Backbone of a food printer's head. It joins a barrel seat below to a motor shelf above, and slides with the head. Origin: barrel axis, y rearward, z from the seat's top; mm.
- Seat at z 0, shelf at z 71.8: M4 at x ±17.3, y 29 in each.
- A plunger force of 200 N on the barrel axis pushes seat and shelf apart.
- Back face at y 43. Two bush housings centred on z 14 and 56: M3 on 37 × 21.5. Belt grip: M3 at x ±7, z 34.7.
- In front: a motor reaches y 21.2. Switch pillars, M2, at x −14.75 and −5.25, z 27.5. Cable plug, z 20 to 32, with an M2 lug at x 17.5, z 29.
- A 6 mm cable rises from below at x 0, y 31 to the plug; the motor's wires come down to it.
- The cover leaves 45.6 of width.
- 400 a year.

Everything on the head refers to this piece, so it is one block of 6061, 45 × 18 × 71.8 mm, milled on front, back and both ends. Its front lies at y 25, nearly 4 mm behind the motor.

Two pockets in the front, 25 mm wide and 12.5 mm deep, make room for the wires. The lower one is open at the bottom, where the cable rises. Between them a 10 mm rib stays at full depth and backs the plug. The pockets' 3.5 mm corners suit the cutter.

The 200 N acts about 36 mm from the centre of the pocketed section. That is 7,150 N mm and about 6 MPa, so the pockets cost nothing that matters.

The M4 threads are 10 mm deep in each end. The housings' M3 threads stand at x ±18.5, in the solid flanks. The grip's two go through the pocket's 5.5 mm floor. The block is anodised.

The part in CadQuery (millimetres):

```python
"""Head spine. The X carriage: housings behind, a shelf on each end, wiring in its pockets.

Here z is the height in the machine: the seat's top, z 0 in the brief, lies at z 189.
"""

import cadquery as cq

SKIN = 1.21
M2, M3, M4 = 2, 3, 4
PRESSED = 8.5
ROD_GAP = 42
GANTRY_Z = 224
MILL_R = 3.5
COVER_Y = (-25, 43)
COVER_Z = (182, 270)
HOUSING_SCREWS = (37, 21.5)
SHELF_W = 45
SEAT_T = 7
SHELF_T = 8
SPINE_FRONT, SPINE_SCREWS, SPINE_TAP, HOUSING_TAP = 25, (34.6, 29), 10, 7.2
SPINE_Z = (COVER_Z[0] + SEAT_T, COVER_Z[1] - SKIN - SHELF_T)
POCKET_W, POCKET_D, RIB_Z, POCKET_TOP = 25, 12.5, (211, 221), 254
PLUG = (12, 5, 12)
PLUG_AT = (8.5, 221)
PLUG_LUG = (6, 1.5)
X_GRIP_SCREWS = 14
X_GRIP_SCREW_Z = -0.3
E_SWITCH_X = -10
SYRINGE_TOP = 200
E_STROKE, E_STRIP, E_DOWN = 92, 5, 10  # a full charge; the travel above it that frees the piston
E_RANGE = (-E_DOWN - E_STRIP, E_STROKE - E_DOWN)
PUSHER_H = 3
PUSHER_TOP = SYRINGE_TOP + PUSHER_H - E_DOWN
E_SWITCH_Z = PUSHER_TOP - E_RANGE[0] + PRESSED
SWITCH_PITCH = 9.5  # between the mounting holes
PILLAR_STUD = 3  # stud length
SIDES = (-1, 1)
BACK = (0, 1, 0)
FRONT = (0, -1, 0)
UP = (0, 0, 1)
DOWN = (0, 0, -1)


def grid(dx, dy, x=0, y=0):
    return [(x + i * dx / 2, y + j * dy / 2) for i in SIDES for j in SIDES]


def drilled(d, depth, points, way):
    """The solids of tapped blind holes, to subtract: the thread, the tap drill beyond it, and its point.

    They open at the points, on a face that looks that way.
    """
    pitch = {M2: 0.4, M3: 0.5, M4: 0.7}[d]
    r, end = (d - pitch) / 2, depth + 3 * pitch
    hole = (
        cq.Workplane("XZ")
        .polyline([(0, 0), (d / 2, 0), (d / 2, -depth), (r, -depth), (r, -end), (0, -end - 0.6 * r)])
        .close()
        .revolve(360, (0, 0), (0, 1))
        .val()
    )
    return cq.Workplane().newObject([hole.moved(cq.Plane(origin=p, normal=way).location) for p in points])


HOUSING_HOLES = [p for s in SIDES for p in grid(*HOUSING_SCREWS, 0, GANTRY_Z + s * ROD_GAP / 2)]
SPINE_HOLES = [(s * SPINE_SCREWS[0] / 2, SPINE_SCREWS[1]) for s in SIDES]
PILLAR_HOLES = [(E_SWITCH_X + s * SWITCH_PITCH / 2, E_SWITCH_Z) for s in SIDES]
PLUG_HOLE = (PLUG_AT[0] + (PLUG[0] + PLUG_LUG[0]) / 2, PLUG_AT[1] - PLUG_LUG[0] / 2)
GRIP_HOLES = [(s * X_GRIP_SCREWS / 2, GANTRY_Z + X_GRIP_SCREW_Z) for s in SIDES]

spine = cq.Workplane("XY", origin=(0, SPINE_FRONT, SPINE_Z[0])).box(
    SHELF_W, COVER_Y[1] - SPINE_FRONT, SPINE_Z[1] - SPINE_Z[0], centered=(True, False, False)
)
for low, high in ((SPINE_Z[0] - 2 * MILL_R, RIB_Z[0]), (RIB_Z[1], POCKET_TOP)):
    pocket = (
        cq.Workplane("XZ", origin=(0, SPINE_FRONT, (low + high) / 2))
        .rect(POCKET_W, high - low)
        .extrude(-POCKET_D)
        .edges("|Y")
        .fillet(MILL_R)
    )
    spine = spine.cut(pocket)
for z, way in zip(SPINE_Z, (DOWN, UP)):
    spine = spine.cut(drilled(M4, SPINE_TAP, [(x, y, z) for x, y in SPINE_HOLES], way))
spine = spine.cut(drilled(M3, HOUSING_TAP, [(x, COVER_Y[1], z) for x, z in HOUSING_HOLES], BACK))
spine = spine.cut(
    cq.Workplane("XZ", origin=(0, COVER_Y[1], 0)).pushPoints(GRIP_HOLES).circle(M3 / 2).extrude(POCKET_D)
)
spine = spine.cut(
    drilled(M2, PILLAR_STUD + 1, [(x, SPINE_FRONT, z) for x, z in (*PILLAR_HOLES, PLUG_HOLE)], FRONT)
)

result = spine
```
